In each slot of a motor's stator, 51 mm long, two coils of different phases lie side by side, and this part closes the slot's mouth and keeps the coils apart. Measured outward from the motor's axis, it rests at radius 24.8 on two liner lips with a 2.2 mm opening between them, in a slot 6.5 mm wide inside its liner; the coils begin at 25.35 and end at 34.3 with a 2 mm lane between them, the liner's floor lies at 34.4, and the liner ends 2.3 mm beyond the stator at each end. The creepage path from wire to iron must be at least 2.5 mm at up to 200 V, the winding may reach 155 °C, and 144,000 pieces are used yearly.

One T-shaped section does both jobs, so the part is an extrusion cut to length. PPSU insulates and stands the winding's temperature.

The foot is 6 mm wide and 0.5 thick, so it fits between the liner lips and the coils. It laps each lip by (6 - 2.2) / 2 = 1.9 mm. With the thickness of foot and lip added and the rounded edges taken off, the way from wire to iron is about 2.8 mm.

The blade is also 0.5 mm thick and stands in the 2 mm lane. The whole section is 9.5 mm high, so the blade reaches radius 34.3, as far as the coils and almost to the liner's floor.

At 59 mm it stands 4 mm out of the stator at each end, beyond the liner, so the phases are still parted where they leave the slot.

The part in build123d (millimetres):

```python
"""Slot wedge. A T: its foot laps both lips of the liner, so that any way from wire to iron is 2.8 long; its blade parts the two phases in the slot.
X points outward from the motor's axis, and x = 0 is the foot's inner face, at radius 24.8; z = 0 is the middle of the stator's length."""

from build123d import *

SHEET_T = 0.5
SHEETS = 102
STACK_L = SHEETS * SHEET_T
WEDGE_T, WEDGE_W, WEDGE_H, WEDGE_L = 0.5, 6, 9.5, STACK_L + 8

with BuildPart() as wedge:
    with BuildSketch():
        Rectangle(WEDGE_T, WEDGE_W, align=(Align.MIN, Align.CENTER))
        Rectangle(WEDGE_H, WEDGE_T, align=(Align.MIN, Align.CENTER))
        fillet(vertices(), 0.2)
    extrude(amount=WEDGE_L / 2, both=True)

result = wedge.part
```
